If control of a robot's shoulder fails, something on its gear wheel must run into the rubber-backed shoes of a fixed stop. Design that something.

It stands on the wheel's flat steel web. A 12 mm hardened pin rises 16 mm from the web at radius 79 mm, and two M8 screws come up through the web at the same radius, 11.5° either side, with 13.5 mm to spare. The stop's channel leaves radii 63.5 to 94.5 mm free, and its ceiling is 18 mm above the web. The shoes stand from 3 to 17.5 mm above the web. Their outer faces lie 52° either side of the stop's middle, and contact must come when your part's centre is 69° from that middle, from either side.

The peak is 880 Nm about the wheel's axis. Gear grease is about. 300 a year.

The angles fix the width: 69° − 52° = 17° to each side, so the lug is a sector of 34° with radial end faces that meet the shoes squarely. Radii of 65 and 93 mm leave 1.5 mm to the channel's walls, and a height of 17 mm leaves 1 mm under its ceiling.

At radius 79 mm, 880 Nm is 11.1 kN. The pin carries it in shear, 11.1 kN / 113 mm² = 98 MPa, in a reamed 12.02 mm hole. Its pressure on the lug is 11.1 kN / (12 x 16 mm) = 58 MPa, and the shoe's on the end face about 28 MPa. Aluminium 7075-T6 takes both. The two M8 screws hold the lug down, since the shoe pushes above the web and tries to tip it. Their threads run right through.

The lug is milled from flat bar and clear-anodised.

The part in CadQuery (millimetres):

```python
"""Shoulder lug."""

import math
import cadquery as cq

DOWEL_PLAY = 0.02


def polar(r, angle):
    return r * math.cos(math.radians(angle)), r * math.sin(math.radians(angle))


def both_sides(points):
    return [(x, side * y) for x, y in points for side in (1, -1)]


STOP_IN = 60
STOP_OUT = 98
STOP_H = 17
STOP_PIN = 12
STOP_SCREW_AT = 11.5
STOP_R = (STOP_IN + STOP_OUT) / 2
LUG_PIN_HOLE = STOP_PIN + DOWEL_PLAY
LUG_SCREWS = both_sides([polar(STOP_R, STOP_SCREW_AT)])
SHOULDER_LUG_ARC = 34
SHOULDER_LUG_RADII = (65, 93)

inner, outer = SHOULDER_LUG_RADII
half = SHOULDER_LUG_ARC / 2

result = (
    cq.Workplane("XY")
    .moveTo(*polar(inner, -half))
    .lineTo(*polar(outer, -half))
    .threePointArc((outer, 0), polar(outer, half))
    .lineTo(*polar(inner, half))
    .threePointArc((inner, 0), polar(inner, -half))
    .close()
    .extrude(STOP_H)
    .faces(">Z")
    .workplane(origin=(0, 0, STOP_H))
    .pushPoints([(STOP_R, 0)])
    .cskHole(LUG_PIN_HOLE, LUG_PIN_HOLE + 2 * 0.3, 90)
    .pushPoints(LUG_SCREWS)
    .hole(8)
)
```
